- The bearing housing at the root of a grab's tine, which turns through 75° on a fixed 35 mm pin.
- Datum: the tine's centre plane. Two side plates, each 10 mm thick, lie from 53 to 63 mm on either side, with round holes of 56.3 mm.
- The head's cheeks begin at 66 mm on either side. Bush flanges, 2 mm thick and 54 mm across, run between them and this part with 1 mm of play.
- Two bushes press in from the ends, each 45 mm long, for a 43 mm seat.
- A flat 6 mm plate rests along the top, with its underside 30.1 mm above the pin's axis.
- An M6 grease nipple must feed both bushes.
- Load: up to 75 kN across the pin, or 95 kN if the tine is prised. Grit and rain.
- 300 a year.

Two bushes must stay in line after the tine is welded, so one tube runs right through the box and is bored to 43 mm after welding. It is turned from S355 tube, which welds well to the side plates.

The outside is 60 mm, so the plate above lies on it, and the wall is 8.5 mm. The last 10 mm at each end step down to 56 mm. These ends enter the side plates, and the 2 mm shoulders hold the plates 106 mm apart during welding.

Overall length is 126 mm, flush with the side plates' outer faces. The bush flanges seat there, so each end has a 3 mm chamfer for a weld that can be dressed flat.

The bushes leave 36 mm free between them. That space stores grease, and a single M6 hole at mid-length feeds both sides. One-millimetre lead-ins at the bore start the bushes straight.

CAD program (build123d, mm):

```python
"""Hinge tube. z runs along the pin, from the tine's centre plane; +x, the grease nipple's side, points down, away from the flat plate."""

from build123d import *

WELD_PREP = 3  # chamfer for a weld that is dressed flush beside a bush
LEAD_IN = 1
BOX_OUT, SIDE_T = 63, 10
BOX_IN = BOX_OUT - SIDE_T
TUBE_D = 60
TUBE_END_D = 56
TUBE_BORE = 43
NIPPLE_D = 6


def turned(profile):
    """A solid of revolution about z from its (radius, z) corners."""
    with BuildPart() as part:
        with BuildSketch(Plane.XZ):
            with BuildLine():
                Polyline(profile, close=True)
            make_face()
        revolve(axis=Axis.Z)
    return part.part


def bore_profile(bore, low, high):
    r = bore / 2
    return [(r + LEAD_IN, high), (r, high - LEAD_IN), (r, low + LEAD_IN), (r + LEAD_IN, low)]


def hinge_tube_outside():
    end = [(TUBE_END_D / 2 - WELD_PREP, -BOX_OUT), (TUBE_END_D / 2, WELD_PREP - BOX_OUT), (TUBE_END_D / 2, -BOX_IN), (TUBE_D / 2, -BOX_IN)]
    return end + [(r, -z) for r, z in reversed(end)]


outside = hinge_tube_outside()
bore = TUBE_BORE
half = BOX_OUT

with BuildPart() as tube:
    add(turned(outside + bore_profile(bore, -half, half)))
    with Locations(Plane.YZ):
        Cylinder(NIPPLE_D / 2, bore, align=(Align.CENTER, Align.CENTER, Align.MIN), mode=Mode.SUBTRACT)

result = tube.part
```
